This is the top plate of a small three-wheel robot base, to which students bolt their boards and battery. The datum is the centre of the base, with y along one drive's axle; everything repeats every 120°.

- Each drive hangs below on four M4 threads at x ±11.5, y 45 and 60 mm. Its screws go in from above.
- The wheels rise past the plate. At its height their inner sides are 81 mm from the centre.
- A lead with a 13.8 x 4.5 mm plug comes up on either side of each drive, between x 16 and 25, y 40 and 65.
- Boards stand on M3 spacers, in patterns that vary.
- An encoder bracket takes four M3 screws, 14 mm apart in x and 9 in y, centred on x -24.6, y 30.3.
- Loads: the loaded base weighs 16 N, and a hand may press anywhere with 100 N. The wheels touch the floor up to 101 mm out.
- At most 100 g. Dry rooms. 1,000 a year.

A flat plate does the whole job, so it is laser-cut and needs no tooling. In 2 mm 6061-T6 it weighs 61 g; steel of that thickness would weigh 177 g.

The outline is a hexagon. Its 40 mm edges lie 75 mm out and leave 6 mm to the wheels, and the long edges between them give room for boards.

The screw holes are 4.5 mm, clear for M4. Slots of 23 x 8 mm let the plugs through. Because board patterns vary, the spacers get 3.3 mm slots: one inner slot per drive and two along each long edge. The encoder brackets get 3.3 x 5 mm ovals, which allow some adjustment. Round an 8 mm centre hole are eight 3.3 mm holes.

The weakest line runs through the screws at y 45, where 42 mm of width is left. A hand there puts 68 N on the wheel, 56 mm away: 136 MPa, against a yield of 240.

CAD program (FreeCAD, mm):

```python
"""Deck."""

import FreeCAD as App
import Part
from FreeCAD import Vector

DRIVES = {"rear": 0, "left": 120, "right": 240}
DECK_T = 2
DECK_Y, DECK_END, DECK_CORNER = 75, 40, 0.8  # centre to a short edge, its length, corner radius
BOLT_X = 11.5
BOLT_YS = (45, 60)
BOLT_HOLE = 4.5
LEAD_SLOT, LEAD_SLOT_AT = (23, 8), (20.2, 52.5)
SLOT_W = 3.3  # clears the M3 screws of board spacers
INNER_SLOT, INNER_SLOT_AT = 28, (10, 24.7)
EDGE_SLOT, EDGE_SLOT_AT = 25.5, (15.8, 50.1)  # along and square to a long edge
OVAL, OVAL_AT, OVAL_PITCH = 5, (-24.6, 30.3), (14, 9)  # for the optional encoder brackets
CENTRE_HOLE, RING_R, RING_SIDE, RING_TURN = 8, 7.8, 5, -30

ORIGIN, Z = Vector(0, 0, 0), Vector(0, 0, 1)


def deck_corners():
    return [App.Rotation(Z, a).multVec(Vector(x, DECK_Y, 0)) for a in DRIVES.values() for x in (DECK_END / 2, -DECK_END / 2)]


def hole(diameter, x, y):
    return Part.makeCylinder(diameter / 2, DECK_T, Vector(x, y, 0))


def slot(length, width, x, y, rotation=0):
    r = width / 2
    c = length / 2 - r
    wire = Part.Wire([
        Part.LineSegment(Vector(-c, -r, 0), Vector(c, -r, 0)).toShape(),
        Part.Arc(Vector(c, -r, 0), Vector(c + r, 0, 0), Vector(c, r, 0)).toShape(),
        Part.LineSegment(Vector(c, r, 0), Vector(-c, r, 0)).toShape(),
        Part.Arc(Vector(-c, r, 0), Vector(-c - r, 0, 0), Vector(-c, -r, 0)).toShape(),
    ])
    solid = Part.Face(wire).extrude(Vector(0, 0, DECK_T))
    return solid.rotated(ORIGIN, Z, rotation).translated(Vector(x, y, 0))


third = [hole(BOLT_HOLE, s * BOLT_X, y) for s in (-1, 1) for y in BOLT_YS]
third += [slot(*LEAD_SLOT, s * LEAD_SLOT_AT[0], LEAD_SLOT_AT[1], rotation=90) for s in (-1, 1)]
third.append(slot(INNER_SLOT, SLOT_W, *INNER_SLOT_AT))
third += [
    slot(OVAL, SLOT_W, OVAL_AT[0] + i * OVAL_PITCH[0] / 2, OVAL_AT[1] + j * OVAL_PITCH[1] / 2, rotation=90)
    for i in (-1, 1) for j in (-1, 1)
]
third += [slot(EDGE_SLOT, SLOT_W, s * EDGE_SLOT_AT[0], -EDGE_SLOT_AT[1]) for s in (-1, 1)]

corners = deck_corners()
plan = Part.Face(Part.makePolygon(corners + corners[:1]))
deck = plan.extrude(Vector(0, 0, DECK_T))
deck = deck.makeFillet(DECK_CORNER, [e for e in deck.Edges if e.BoundBox.ZLength > DECK_T / 2])

ring = [hole(SLOT_W, x, y) for x, y in ((RING_R, 0), (0, RING_R), (-RING_R, 0), (0, -RING_R))]
ring += [hole(SLOT_W, i * RING_R, j * RING_SIDE) for i in (-1, 1) for j in (-1, 1)]

cuts = [c.rotated(ORIGIN, Z, a) for a in DRIVES.values() for c in third]
cuts.append(hole(CENTRE_HOLE, 0, 0))
cuts += [c.rotated(ORIGIN, Z, RING_TURN) for c in ring]

result = deck.cut(cuts)
Part.show(result)
```
